Behind the front pair, each plain track wheel of our robot turns on an M5 bolt that sticks out of the hull. Something has to fill the space between the hull's side and the wheel's brass spacer, so that the bolt can be tightened hard. That is your part.

- Hull face to spacer: 16 mm. The spacer's end is 14 mm across.
- Wheel load: up to 22 N, square to the bolt, 32.5 mm from the hull face.
- Above the higher axle the body's side wall begins, 9 mm from the bolt's centre line.

The joint must stay closed under the wheel load. It is used indoors, at room temperature. One robot needs four, and we build one robot a year.

The part works in compression and must resist tilting, so I want the widest foot that fits. The side wall allows a radius of 9 mm. I take 8.5, a plain sleeve 17 mm across and 16 mm long with a 5.2 mm bore.

The wheel tilts it with 22 × 32.5 = 715 N mm. The foot has 206 mm² of area and a section modulus of 478 mm³, so a clamp force of 715 × 206 / 478 = 308 N keeps its edge from lifting. That presses the foot with only 1.5 MPa, but PETG creeps under a steady load and the bolt slackens. I allow for half the force being lost, so the bolt is tightened to 700 N, which leaves 350 N. That takes about 0.7 N m on top of the lock nut's own drag. The sleeve is then pressed hardest under the spacer, with 700 N on 126 mm² or 5.6 MPa, which solid PETG can hold.

I print it upright and solid, because a sparse filling would give way under the bolt. The layers then lie square to the clamp force. The outer end is chamfered to 15 mm, still wider than the spacer, and a small lead-in there helps the bolt through.

The part in OpenSCAD (millimetres):

```openscad
// Axle boss. z runs outward along the bolt from the robot's centre line: the hull face is at z = 80, the spacer's end at z = 96.

$fn = 96;

LEAD_IN = 0.4;
HULL_HALF = 80;
CHEEK_FACE = 96;

profile = [
    [2.6, HULL_HALF],
    [8.5, HULL_HALF],
    [8.5, CHEEK_FACE - 1],
    [7.5, CHEEK_FACE],
    [2.6 + LEAD_IN, CHEEK_FACE],
    [2.6, CHEEK_FACE - LEAD_IN]
];

rotate_extrude()
    polygon(profile);
```
